An I/O box and an air valve ride on a robot's elbow housing, beside its top pad, and a 28 mm conduit starts from the same place. Take the midpoint of the pad's two M8 threads, which are 190 mm apart fore and aft, as datum. The box (164 × 74 mm, 0.65 kg) has M5 screws 96 mm behind and 86 ahead, both 77 to the left; the valve (44 × 56 mm, 0.22 kg) has two M4, 129 ahead, 56 and 96 to the left. Both sit 55 to 65 mm above the pad. The conduit leaves about 230 mm ahead and 77 to the left, 55 mm above the pad, pointing 30° down; its clamp has a 30 mm post with an M6 stud, and it pulls with up to 50 N. Build rate: 1,500 robots a year.

One piece of sheet can carry all three items, so their places relative to each other are fixed by the laser. It is 3.04 mm S235, bent and zinc-plated.

A 230 mm foot takes the two M8 screws. From its left edge an upright rises, and the top turns outward with its upper face 59 mm above the pad. Ahead of the upright the top widens to 275 mm, to reach under the valve. The widening starts 8 mm past the bend, so the bend stays as wide as the foot. Box and valve have plain holes for through screws, 5.5 mm for the box's M5 and 4.5 mm for the valve's M4.

The conduit gets an arm 26 mm wide, bent 30° down from the top's front edge, with an M6 thread 60 mm along it. The clamp then already points the way the conduit hangs. At the arm's root, 50 N on a 67 mm lever gives about 85 MPa.

CAD program (FreeCAD, mm):

```python
"""Shelf.

x points ahead, y left and z up from the pad's face; the midpoint of the pad's two M8 threads is at (15, 36, 0).
HOUSE_TOP and SHELF_Z are heights above the elbow's axis.
"""

import math
import FreeCAD as App
import Part
from FreeCAD import Vector

CLEARANCE = {4: 4.5, 5: 5.5, 8: 9}
SHEET_T, BEND_R = 3.04, 4


def rounded(plate, radius, spots):
    """A flat plate with its upright edges at spots rounded."""
    edges = [e for e in plate.Edges if any(math.dist((e.CenterOfMass.x, e.CenterOfMass.y), s) < 0.01 for s in spots)]
    return plate.makeFillet(radius, edges)


def drilled(plate, d, spots):
    z = plate.BoundBox.ZMin - 1
    return plate.cut([Part.makeCylinder(d / 2, SHEET_T + 2, Vector(x, y, z)) for x, y in spots])


def bend(corner, width, angle):
    """A bend up (or down, if angle is negative) from a flat's edge; width runs along the edge, with the flat on its right."""
    up = Vector(0, 0, SHEET_T)
    root = Part.Face(Part.makePolygon([corner, corner + up, corner + up + width, corner + width, corner]))
    hinge = corner + Vector(0, 0, SHEET_T + BEND_R if angle > 0 else -BEND_R)
    return root.revolve(hinge, width if angle > 0 else width * -1, abs(angle))


BEND_OUT = SHEET_T + BEND_R
HOUSE_TOP = 324
SHELF_BOLTS = [(-80, 36), (110, 36)]
SHELF_Z, SHELF_Y, SHELF_MID = 380, 62, 15
SHELF_RISE = SHELF_Z - HOUSE_TOP - BEND_OUT - BEND_R
JUNCTION_BOLTS = [(-81, 113), (101, 113)]
VALVE_BOLTS = [(144, 92), (144, 132)]

# Foot on the house
foot = Part.makeBox(230, SHELF_Y - 15, SHEET_T, Vector(-100, 15, 0))
foot = rounded(foot, 6, [(-100, 15), (130, 15)])
foot = drilled(foot, CLEARANCE[8], SHELF_BOLTS)
foot_bend = bend(Vector(-100, SHELF_Y, 0), Vector(230, 0, 0), 90)

# Upright leg
riser = Part.makeBox(230, SHEET_T, SHELF_RISE, Vector(-100, SHELF_Y + BEND_R, BEND_OUT))

# Shelf top
top_y = SHELF_Y + BEND_OUT + BEND_R
top_z = SHELF_Z - HOUSE_TOP
points = [(-115, 0), (115, 0), (115, 8), (160, 8), (160, 86), (-115, 86), (-115, 0)]
outline = Part.makePolygon([Vector(x + SHELF_MID, y + top_y, top_z) for x, y in points])
top = Part.Face(outline).extrude(Vector(0, 0, SHEET_T))
end_x = SHELF_MID + 160
top = rounded(top, 4, [(end_x, top_y + 8)])
top = rounded(top, 6, [(end_x, top_y + 86), (-100, top_y + 86)])
top = drilled(top, CLEARANCE[5], JUNCTION_BOLTS)
top = drilled(top, CLEARANCE[4], VALVE_BOLTS)
top_bend = bend(Vector(130, top_y, top_z), Vector(-230, 0, 0), -90)

# Leg bent down from the end of the top
leg_y = top_y + 40
leg = Part.makeBox(72, 26, SHEET_T, Vector(end_x, leg_y - 13, top_z))
leg = rounded(leg, 6, [(end_x + 72, leg_y - 13), (end_x + 72, leg_y + 13)])
leg = drilled(leg, 6, [(end_x + 60, leg_y)])
leg.rotate(Vector(end_x, leg_y, top_z - BEND_R), Vector(0, 1, 0), 30)
leg_bend = bend(Vector(end_x, leg_y + 13, top_z), Vector(0, -26, 0), -30)

result = foot.multiFuse([foot_bend, riser, top_bend, top, leg_bend, leg]).removeSplitter()
Part.show(result)
```
